Under the front of a sliding cargo tray a pawl hangs on two pivots, one on each of these plates, and locks the tray to its frame. Sizes in mm are from the pivot's axis, forward and up.
- The plate is welded to two folded bearers with 3 mm legs. The rear bearer's front leg has its face at -252.5 and spans 7 to 41 up. The front bearer's legs have their outer faces at -46.5 and 20.5, and end 7 and 15 up.
- An M8 screw from the outboard side clamps the pivot's bush to the plate. That face is 28.25 from the tray's middle line.
- A 5 mm lock bar runs along the middle line between the two plates.
- The pawl's tooth swings back to 27 ahead of the axis. Frame members pass 22 below it.
- Each plate takes 1.35 kN forward or rearward.
- Two a tray, so 2,000 a year.

The pivot hangs below the front bearer's legs, and a bracket on that bearer alone would twist it. This plate therefore runs back to the next bearer as well, and the two share the locking load.

It is 8 mm mild steel, so the M8 screw has a full diameter of thread in the plate itself and needs no nut on the side where the lock bar passes. With 20 mm from its inner face to the middle line, the bar has ample room.

The profile butts against the rear bearer's leg and the front bearer's rear leg, then passes under the front bearer to its front leg. It ends 20.5 mm ahead of the pivot, 6.5 mm short of the swinging tooth. Its lower edge is 15 mm below the pivot and clears the frame by 7 mm. The outline is laser cut; the hole is drilled and tapped, and plugged while the welded frame is powder coated.

CAD program (CadQuery, mm):

```python
"""Latch plate. Its origin is on the pawl's pivot. Two of them tie the two front bearers together and take the locking load."""

import cadquery as cq

FRAME_T = 3
LATCH_T = 8
DECK_Z = 83
BEARER_W = 67
BEARER_H = 26
BELLY_H = 34
BEARER_YS = [103 + 273 * i for i in range(5)]
LOCK_BAR_H = 44
PIVOT_Y = 1208
PIVOT_Z = LOCK_BAR_H - 2
PAWL_HUB = 15

rear, step, front = BEARER_YS[3] + BEARER_W / 2 - PIVOT_Y, BEARER_YS[4] - BEARER_W / 2 - PIVOT_Y, BEARER_YS[4] + BEARER_W / 2 - PIVOT_Y
belly, under, top = DECK_Z - BELLY_H - PIVOT_Z, DECK_Z - BEARER_H - PIVOT_Z, DECK_Z - 2 * FRAME_T - PIVOT_Z

# (y, z, corner radius)
corners = [(rear, belly, 0), (step, -PAWL_HUB, 50), (front, -PAWL_HUB, 10), (front, under, 0), (-PAWL_HUB, under, 10),
           (-2 * PAWL_HUB, belly, 10), (step, belly, 0), (step, top, 0), (rear, top, 0)]

part = (
    cq.Workplane("YZ")
    .polyline([c[:2] for c in corners]).close()
    .moveTo(0, 0).circle(8 / 2)  # M8
    .extrude(-LATCH_T)
)
for y, z, radius in corners:
    if radius:
        part = part.edges(cq.selectors.NearestToPointSelector((-LATCH_T / 2, y, z))).fillet(radius)

result = part
```
